In two diagonally opposite corners of a sheet-metal air box, a fan panel of about 1.4 kg with its fan needs something to be screwed to, 800 pieces a year in all. Measured from the fan's axis, each M4 panel screw is 84 up or down and 17 from the inner face of the box's 1.5 mm side wall; that wall has two 3 mm weld holes, 6 and 12 behind the panel and 5 to one side and 4 to the other of the screw's height. The fan's round frame, 72.8 in radius, and the box's inner face at 103.5 limit the room, and the fan shakes the joint whenever it runs.

An angle of 1.5 mm DC01, laser-cut and bent once, is enough for half of a 1.4 kg load. One leg lies on the wall and is 18 long, so both weld holes land on it with at least 3.5 mm to its edges. Two welds set apart also stop it from turning.

The other leg stands behind the panel and is 24 long. Its 5.4 hole, 17 from the wall, takes a self-clinching M4 nut of 7.9 diameter and leaves 3 mm beyond it, so the screw can be driven from outside with no hand in the box. The nut itself does not lock, so the screw goes in with medium threadlocker; otherwise the fan could shake it loose.

The width is 20, centred on the screw: it reaches from 74 to 94 above or below the fan's axis, and clears the round frame by 16 and the box's inner face by 9.5. Since the piece is symmetrical about its middle, the same one fits both corners. It is powder-coated after welding.

The part in CadQuery (millimetres):

```python
"""Panel bracket.

The origin is not on the fan's axis: x = 0 is the panel's rear face, y = 0 the side wall's inner face and z = 0 the screw's height.
x points out of the box, y away from the wall, and z runs along the width.
"""

import cadquery as cq

SHEET, BEND_R = 1.5, 2
SHROUD_L = 150
PANEL_SCREW = (56.5, 84)
BRACKET_W, BRACKET_LEGS = 20, (18, 24)
CLINCH = {3: (4.2, 6.3, 1.5), 4: (5.4, 7.9, 2)}  # hole, body, height

HALF = SHROUD_L / 2

BRACKET_NUT = HALF - SHEET - PANEL_SCREW[0]
BRACKET_LINE = [
    (-BRACKET_LEGS[0], 0),
    (0, 0),
    (0, BRACKET_LEGS[1]),
    (-SHEET, BRACKET_LEGS[1]),
    (-SHEET, SHEET),
    (-BRACKET_LEGS[0], SHEET),
]

result = (
    cq.Workplane("XY")
    .polyline(BRACKET_LINE)
    .close()
    .extrude(BRACKET_W / 2, both=True)
    .edges(cq.selectors.NearestToPointSelector((-SHEET, SHEET, 0)))
    .fillet(BEND_R)
    .edges(cq.selectors.NearestToPointSelector((0, 0, 0)))
    .fillet(BEND_R + SHEET)
)

# nut hole
result = result.cut(
    cq.Workplane("YZ").center(BRACKET_NUT, 0).circle(CLINCH[4][0] / 2).extrude(-SHEET)
)
```
